- **Task:** bring a 30 ml glue cartridge to 130 °C within 10 minutes, and carry the nozzle.
- **Datum:** the face on which the nozzle seats (z 0), and the vertical axis.
- **Cartridge:** 25 mm in diameter. Its conical shoulder starts at 10 mm diameter, z 22.5, and rises 0.3 mm per mm of diameter. Air presses it down with 241 N. Its Luer collar, 10 mm in diameter, hangs below the shoulder to z 15.5.
- **Nozzle:** M10 thread, 14 mm long.
- **Supports:** three posts, 5.5 mm across flats, at radius 21 mm, with M3 studs. Their tops are at z 41.
- **Round it:** a barrel of 52 mm bore; a collar of 20.5 mm bore up to z 14.
- **Above:** a 3 mm ring, held by two M3 screws, retains the heaters. Other parts turn at z 119.5.
- **Bought parts inside:** two heaters 6 x 55 mm, 50 W; a sensor 4 x 15 mm; a thermal fuse 6.4 x 20 mm. Their 1 mm leads run round below z 41. One M3 earth screw.
- **Number:** 300 a year.

Quick, even heating asks for a good conductor with little mass close round the cartridge. I turn the core from 6061-T6 and drill the wells afterwards.

The body is 48 mm in diameter, 2 mm clear of the barrel, and runs from z 41 to 115. Its 25.4 mm bore ends in a cone that matches the cartridge's shoulder and takes the 241 N. The heaters stand opposite each other at radius 19.5 mm, with 3.7 mm of metal between well and bore. Sensor and fuse enter from below at the same radius.

The core weighs about 0.28 kg. With the glue that is some 330 J/K, so 110 K takes 36 kJ / 100 W = 6 minutes before losses.

That is the heat alone; glue passes it on slowly, at about 0.09 mm²/s. In the cartridge's 22.6 mm bore the lag of the middle falls by a factor e only every 11.3² / (5.78 x 0.09) = 245 s. Even with the cartridge's wall at 130 °C from the start, the middle would be 1.6 x 110 K x e^(-600/245) = 15 K short after 10 minutes, and behind a core that must first warm up it is further short. So with a cold cartridge the core as drawn misses the task, and no change to the core cures that. Nor does the brief leave room for another cure, so I put the choice to the lead engineer:

- Each cartridge is first warmed through at 130 °C in a separate heating block, for about 30 minutes, and loaded hot, with heat-proof gloves, into a core that already stands at 130 °C. A cold core has three times the glue's heat capacity and would chill it again.
- Or a cold cartridge is allowed about 40 minutes in the machine: up to 10 for the core to warm up, then the same 30 for the glue.

I advise the heating block, as the next cartridge then warms while the machine works. Either way, 10 minutes from cold remain out of reach.

Below the body the core narrows to 30 mm, which leaves nearly 3 mm inside the posts for the leads. At the bottom it is 20 mm, to pass the collar. The top has two M3 threads for the ring, and the shoulder has three for the posts and one for earth.

The part in build123d (millimetres):

```python
"""Heater core. Its z 0 lies 5 mm above the nozzle's seat, so the brief's heights are 5 mm more than those here."""

import math
from build123d import *

PITCH = {3: 0.5, 4: 0.7, 5: 0.8, 6: 1, 8: 1.25, 10: 1.5, 12: 1}  # metric coarse; M12 x 1 on panel fittings
COLLAR_Z = -14
COLLAR_TOP = 9
COLLAR_SLOT = (18, 9)
NOZZLE_D = 20
NOZZLE_THREAD = 10
NOZZLE_SEAT = COLLAR_Z + COLLAR_SLOT[1]
NOZZLE_STUB = 9
CORE_D = 48
CORE_NECK = 30
CORE_SHOULDER = 36
CORE_TOP = 110
POST_R = 21
POST_ANGLES = (90, 210, 330)
HEATER_D, HEATER_L, HEATER_R, PROBE, FUSE = 6, 55, 19.5, (4, 15), (6.4, 20)  # the fuse with its sleeve and return lead
PROBE_ANGLE, FUSE_ANGLE, CORE_EARTH = -90, 135, 55
CARTRIDGE_D = 25
CARTRIDGE_NECK_Z = 17.5
CARTRIDGE_PLAY = 0.4
CARTRIDGE_SLOPE = 0.3
LUER_COLLAR = (8, 10, 7)


def on_shoulder(d):
    """The point of the syringe's conical shoulder, and of its seat, at that diameter."""
    return d, CARTRIDGE_NECK_Z + CARTRIDGE_SLOPE * (d - LUER_COLLAR[1])


CORE = ([(NOZZLE_D - 1, NOZZLE_SEAT), (NOZZLE_D, NOZZLE_SEAT + 0.5), (NOZZLE_D, COLLAR_TOP + 0.4), (CORE_NECK, COLLAR_TOP + 0.4), (CORE_NECK, CORE_SHOULDER), (CORE_D, CORE_SHOULDER), (CORE_D, CORE_TOP - 0.5), (CORE_D - 1, CORE_TOP)],
        [(NOZZLE_THREAD, NOZZLE_SEAT), (NOZZLE_THREAD, NOZZLE_STUB), (LUER_COLLAR[1] + 2, NOZZLE_STUB), on_shoulder(LUER_COLLAR[1] + 2), on_shoulder(CARTRIDGE_D + CARTRIDGE_PLAY),
         (CARTRIDGE_D + CARTRIDGE_PLAY, CORE_TOP - 1), (CARTRIDGE_D + 2, CORE_TOP)])
UP = (0, 0, 1)
DOWN = (0, 0, -1)
RIGHT = (1, 0, 0)
CUT, STANDING = Mode.SUBTRACT, (Align.CENTER, Align.CENTER, Align.MIN)


def about(size, middle=0):
    return middle - size / 2, middle + size / 2


def polar(radius, angle, z):
    return radius * math.cos(math.radians(angle)), radius * math.sin(math.radians(angle)), z


def facing(point, way):
    """A place at the point whose z axis points that way."""
    return Location(Plane(point, x_dir=RIGHT if abs(Vector(way).X) < 0.01 else None, z_dir=way))


CORE_POSTS = [polar(POST_R, angle, 0)[:2] for angle in POST_ANGLES]
RING_SCREWS = [(0, y) for y in about(2 * HEATER_R)]


def outline(points):
    """A sketch through the points; a third number rounds that corner."""
    if sum(a[0] * b[1] - a[1] * b[0] for a, b in zip(points, points[1:] + points[:1])) < 0:
        points = points[::-1]
    with BuildSketch(mode=Mode.PRIVATE) as sketch:
        Polygon(*[p[:2] for p in points], align=None)
        for x, y, radius in [p for p in points if len(p) == 3]:
            fillet(sketch.vertices().sort_by_distance((x, y, 0))[0], radius)
    return sketch.sketch


def turned(outside, inside=None, *grooves, plane=Plane.XZ):
    inside = inside or [(0, outside[0][1]), (0, outside[-1][1])]
    revolve(plane * outline([(d / 2, z) for d, z in outside + inside[::-1]]), Axis.Z)
    for root, z, width in grooves:
        revolve(plane * outline([(root / 2, z), (root, z), (root, z + width), (root / 2, z + width)]), Axis.Z, mode=CUT)


def holes(points, way, d, depth):
    with Locations(*[facing(p, way) for p in points]):
        Cylinder(d / 2, depth, align=STANDING, mode=CUT)


def wells(points, way, d, depth):
    """Blind holes that end in the drill's point."""
    holes(points, way, d, depth)
    with Locations(*[facing(p, way) * Pos(0, 0, depth) for p in points]):
        Cone(d / 2, 0.05, 0.3 * (d - 0.1), align=STANDING, mode=CUT)


def blind_threads(points, way, d, depth):
    holes(points, way, d, depth)
    holes(points, way, d - PITCH[d], depth + 2.5 * PITCH[d])


def at_z(z, points):
    return [(x, y, z) for x, y in points]


with BuildPart() as core:
    turned(*CORE)
    holes([(x, 0, CORE_TOP) for x in about(2 * HEATER_R)], DOWN, HEATER_D + 0.1, HEATER_L)
    holes([(x, 0, CORE_SHOULDER) for x in about(2 * HEATER_R)], UP, PROBE[0] + 0.1, CORE_TOP - CORE_SHOULDER - HEATER_L)  # the heaters' leads
    for angle, (d, length) in ((PROBE_ANGLE, PROBE), (FUSE_ANGLE, FUSE)):
        wells([polar(HEATER_R, angle, CORE_SHOULDER)], UP, d + 0.1, length)
    blind_threads(at_z(CORE_SHOULDER, CORE_POSTS), UP, 3, 7)
    blind_threads(at_z(CORE_TOP, RING_SCREWS), DOWN, 3, 8)
    blind_threads([polar(HEATER_R, CORE_EARTH, CORE_SHOULDER)], UP, 3, 7)

result = core.part
```
